Design the rear closure of a shielding cage that holds two stacked transceivers. It keeps radio noise in and lets cooling air out. Positions are in mm from the cage's mouth, midline and the board's top.

- The cage is 19.15 wide and 24.5 tall outside, with 0.25 walls, and ends at y 72.
- Each side wall has a window from y 64.4 to 70.6 and from 10.55 to 13.95 up.
- The board offers two plated holes of 1.0 diameter at x ±4, y 72.4.
- The next cages stand 5.35 away on either side.
- A connector and light pipe are loaded from behind first. The closure then goes on from behind by hand and must stay on while the cage is pressed into the board.
- 64,000 a year.

Stainless strip, 0.25 mm thick, suits a progressive die and multi-slide at 64,000 a year, and it is springy enough to snap on.

The back folds forward into two side wings and a top flap, each reaching 10 mm from its rear face. They lap the cage's walls and roof, so only small gaps at the two top corners stay open. The wings have 0.02 mm of play on each side.

A tab 3 mm wide and 6 mm long is lanced in each wing and bent in by 2.5°. Its tip stands in by 6 × sin 2.5° = 0.26 mm, the wall's thickness, and catches the window's rear edge with 0.1 mm of play.

Sixteen 3 mm holes at 4 mm pitch let the air out. Two tails, 1.06 mm wide, press into the 1.0 mm board holes and earth the back. A slot in each lets it give.

CAD program (CadQuery, mm):

```python
"""Cage back."""

import cadquery as cq

PORT_W = 18.65
PORT_H = 8.8
PORT_RISE = 15.2
CAGE_T, CAGE_L = 0.25, 72
CAGE_W, CAGE_H = PORT_W + 2 * CAGE_T, PORT_RISE + PORT_H + 2 * CAGE_T
PORT_Z = [CAGE_T + PORT_H / 2 + rise for rise in (0, PORT_RISE)]
MID_Z = sum(PORT_Z) / 2
TAIL_W = 1.06
TAIL_L = 2.5
EYE_W = 0.4
EYE_L = 1.5
EYE_Z = -1.1
BACK_Y, WING_L, WING_PLAY, BACK_TAILS = CAGE_L + 2 * CAGE_T, 10, 0.02, (-4, 4)      # the back laps both walls and the roof
BACK_HALF, BACK_H, FLAP_HALF = CAGE_W / 2 + CAGE_T + WING_PLAY, CAGE_H - CAGE_T, PORT_W / 2 - CAGE_T
CATCH_Y = 64.5
CATCH_W = 3
CATCH_L = 6
CATCH_RISE = 2.5
BACK_VENTS = [((i - 1.5) * 4, MID_Z + (j - 1.5) * 4) for i in range(4) for j in range(4)]
CAGE_VENT_D = 3
AHEAD = (True, False, True)


def lance(body, roots, width, length, rise, t):
    """Tabs, cut on three sides and turned up at their roots, which lie in the sheet's middle plane."""
    for root in roots:
        body = body.cut(cq.Workplane(root).box(width, length, t, centered=AHEAD))
    for root in roots:
        tab = cq.Workplane(root).transformed(rotate=(rise, 0, 0)).box(width, length, t, centered=AHEAD)
        body = body.union(tab)
    return body


TAIL = [(-TAIL_W / 2, 0), (-TAIL_W / 2, 0.5 - TAIL_L), (-0.25, -TAIL_L), (0.25, -TAIL_L), (TAIL_W / 2, 0.5 - TAIL_L), (TAIL_W / 2, 0)]


def in_walls(y, z, half=CAGE_W / 2):
    return [cq.Plane((side * (half - CAGE_T / 2), y, z), (0, 0, side), (-side, 0, 0)) for side in (-1, 1)]


def block(width, length, height):
    """A block that stands on the floor and runs back from the wings' front ends."""
    return cq.Workplane("XY", origin=(0, BACK_Y - WING_L, 0)).box(width, length, height, centered=(True, False, False))


wings = (
    block(2 * BACK_HALF, WING_L, BACK_H)
    .edges("|Z and >Y").fillet(2 * CAGE_T)
    .cut(block(2 * (BACK_HALF - CAGE_T), WING_L - CAGE_T, BACK_H).edges("|Z and >Y").fillet(CAGE_T))
)
flap = (
    block(2 * FLAP_HALF, WING_L, CAGE_H + CAGE_T)
    .edges("|X and >Y and >Z").fillet(2 * CAGE_T)
    .cut(block(2 * FLAP_HALF, WING_L - CAGE_T, CAGE_H).edges("|X and >Y and >Z").fillet(CAGE_T))
)
back = wings.union(flap)

cage_tail = (
    cq.Workplane("XZ", origin=(0, BACK_Y, 0))
    .polyline(TAIL).close()
    .moveTo(0, EYE_Z).slot2D(EYE_L, EYE_W, 90)
    .extrude(CAGE_T)
)
for x in BACK_TAILS:
    back = back.union(cage_tail.translate((x, 0, 0)))

vents = (
    cq.Workplane("XZ", origin=(0, BACK_Y, 0))
    .pushPoints(BACK_VENTS)
    .circle(CAGE_VENT_D / 2)
    .extrude(2 * CAGE_T, both=True)
)
back = back.cut(vents)
back = lance(back, in_walls(CATCH_Y, MID_Z, BACK_HALF), CATCH_W, CATCH_L, CATCH_RISE, CAGE_T)

result = back
```
